Under the nose of a washing drone, a steel water block hangs from a round crossbar. At two stations, 38 mm to each side of the middle, it needs a grip on the bar. Each station uses two of this part, one over the bar and one under it.

From the bar's axis:
- The bar is a 20 x 1.5 mm aluminium tube, with a plumb 5.5 mm hole at each station.
- A 2.5 mm bracket lies flat, 13 mm below the axis, with the block under it.
- The block has three M5 threads at each station: below the axis, and 14.5 mm ahead and behind.

Up to 48 kg hangs on both stations together. The hose can also pull down with 400 N, 24 mm behind the axis, and must not turn the block round the bar. Everything is sprayed with detergent. Make 1,200 a year.

One shape serves above and below the bar: a half clamp, 39 mm long and 14 mm wide, milled from 6061, tumbled and anodised.

Its flat lies 13 mm from the bar's axis, as the bracket needs, which leaves 3 mm over the 20 mm bore. Each half stops 0.4 mm short of the bar's middle. The 0.8 mm gap between two halves lets the screws pull on the bar and not on the joint.

Three 5.5 mm holes match the block's threads. The outer two clear the bore by 1.75 mm. The middle screw passes through the bar, so turning doesn't depend on friction: 400 N x 24 mm is 9.6 N m, or 4.8 N m at each station, and the screw takes that as about 260 N at each wall of the tube.

The model, in OpenSCAD:

```openscad
// Lance clamp. The origin lies on the bar's axis: z (UP) runs along the bar, y (AFT) points from the bar to the flat, and x runs along the row of screws.

$fn = 96;

CLAMP_GAP = 0.4;
BAR_D = 20;
MOUNT_DROP = 13;
MOUNT_CLAMP_W = 14;
MOUNT_SCREW_Y = [-14.5, 0, 14.5];
CLEARANCE = 5.5;  // M5
CORNER_R = 1;
eps = 0.5;

half = MOUNT_SCREW_Y[2] + 5;


// The section of one half of a tube clamp, which stops short of the tube's middle.
module lance_clamp_section() {
    difference() {
        hull() {
            translate([-half, CLAMP_GAP])
                square([2 * half, MOUNT_DROP - CORNER_R - CLAMP_GAP]);
            for (side = [-1, 1])
                translate([side * (half - CORNER_R), MOUNT_DROP - CORNER_R])
                    circle(r = CORNER_R);
        }
        circle(d = BAR_D);
    }
}


module lance_clamp_holes() {
    for (x = MOUNT_SCREW_Y)
        translate([x, -eps, 0])
            rotate([-90, 0, 0])
                cylinder(d = CLEARANCE, h = MOUNT_DROP + 2 * eps);
}


difference() {
    linear_extrude(height = MOUNT_CLAMP_W, center = true)
        lance_clamp_section();
    lance_clamp_holes();
}
```
